Slice thickness on a doner cutter is set by sliding the whole knife unit along its carrier, and this cover is the unit's moving body. It joins the knife's mounting plate in front to an end plate at the rear, and keeps fat off a 57 mm square motor on the knife's axis. The datum is that axis and the mounting plate's rear face, which this cover meets. The carrier is 102 mm wide. A 3 mm plate on each of its sides rises to 10 mm below the axis, and this cover must pass above it. The carrier has four guide studs of 6 mm, shoulder screws put in from outside once this cover is on, two on each side, 9 mm above the axis, 22 and 124 mm behind the datum; the body must slide 2.7 mm backward and 7.2 mm forward from there. An adjusting nut on the carrier reaches back to 151 mm and must never touch the end plate or the 3 mm of screw parts on its inside. A jam pushes 200 N along the axis. Washed daily; 200 a year.

Cover and slide can be one part if the sides run close along the carrier. I fold it from 1.5 mm stainless 304 as an open-bottomed tunnel, 106 mm wide outside, which leaves 0.5 mm on each side of the carrier. The sides end 8 mm below the axis, 2 mm above the carrier's side plates.

Four slots take the studs. They are 6.3 mm wide and 15.9 mm long, so a 6 mm stud has exactly 9.9 mm of travel. Their centres are 24.25 and 126.25 mm behind the datum, because the travel is longer forward than backward.

The body is 163.5 mm long. Fully forward, the end plate's inner face is still 5.3 mm behind the adjusting nut, enough for the screw parts there.

The roof is 61 mm above the axis and clears the motor. Its upper corners are sloping facets, so splashed fat runs off, and four bends stiffen the thin sheet. A jam of 200 N spreads over about 330 mm² of section, 0.6 MPa. It pushes 38 mm below the section's centroid, and these 7600 N mm of bending add about 2.2 MPa at the lower edges. Together that is about 3 MPa, and 304 yields at about 200 MPa. Both ends are plain edges for welding to the plates.

The model, in FreeCAD:

```python
"""Motor hood. Y runs forward along the knife's axis, Z up; the mounting plate's rear face, the datum, is at y = -24."""

import math
import FreeCAD as App
import Part
from FreeCAD import Vector

SKIN = 1.5
SLICE = (-2.7, 7.2)  # slices of 0.5 to 10
HOOD_X, HOOD_Y, HOOD_Z, HOOD_FACET = 53, (-187.5, -24), (-8, 61), (30, 41)
GUIDES = [(y, 9) for y in (-148, -46)]
GUIDE_D = 6


def mid(span):
    return (span[0] + span[1]) / 2


def size(span):
    return abs(span[1] - span[0])


def slot(width, length, point, depth):
    """Round-ended slot along Y, cut toward +X; length is from centre to centre."""
    r, h = width / 2, length / 2
    a, b = Vector(0, -h, -r), Vector(0, h, -r)
    c, d = Vector(0, h, r), Vector(0, -h, r)
    wire = Part.Wire([
        Part.LineSegment(a, b).toShape(),
        Part.Arc(b, Vector(0, h + r, 0), c).toShape(),
        Part.LineSegment(c, d).toShape(),
        Part.Arc(d, Vector(0, -h - r, 0), a).toShape(),
    ])
    return Part.Face(wire).extrude(Vector(depth, 0, 0)).translated(point)


def hood_section(inset):
    """Sharp corners (x, z) of the hood, drawn in by inset from its outside."""
    turn = math.atan2(HOOD_X - HOOD_FACET[0], HOOD_Z[1] - HOOD_FACET[1])
    half = [
        (HOOD_X - inset, HOOD_Z[0]),
        (HOOD_X - inset, HOOD_FACET[1] - inset * math.tan(turn / 2)),
        (HOOD_FACET[0] - inset * math.tan((math.pi / 2 - turn) / 2), HOOD_Z[1] - inset),
    ]
    return half + [(-x, z) for x, z in half[::-1]]


def hood_block(inset, radius):
    """Solid block on the hood's section, with its four bends rounded."""
    points = [Vector(x, HOOD_Y[0], z) for x, z in hood_section(inset)]
    face = Part.Face(Part.makePolygon(points + points[:1]))
    block = face.extrude(Vector(0, size(HOOD_Y), 0))
    bends = [
        e for e in block.Edges
        if e.BoundBox.YLength > size(HOOD_Y) - 1 and e.CenterOfMass.z > HOOD_Z[0] + 1
    ]
    return block.makeFillet(radius, bends)


# Folded sheet with an inside bend radius of SKIN
hood = hood_block(0, 2 * SKIN).cut(hood_block(SKIN, SKIN))

for y, z in GUIDES:
    start = Vector(-HOOD_X - 1, y - mid(SLICE), z)
    hood = hood.cut(slot(GUIDE_D + 0.3, size(SLICE) - 0.3, start, 2 * HOOD_X + 2))

result = hood.removeSplitter()
Part.show(result)
```
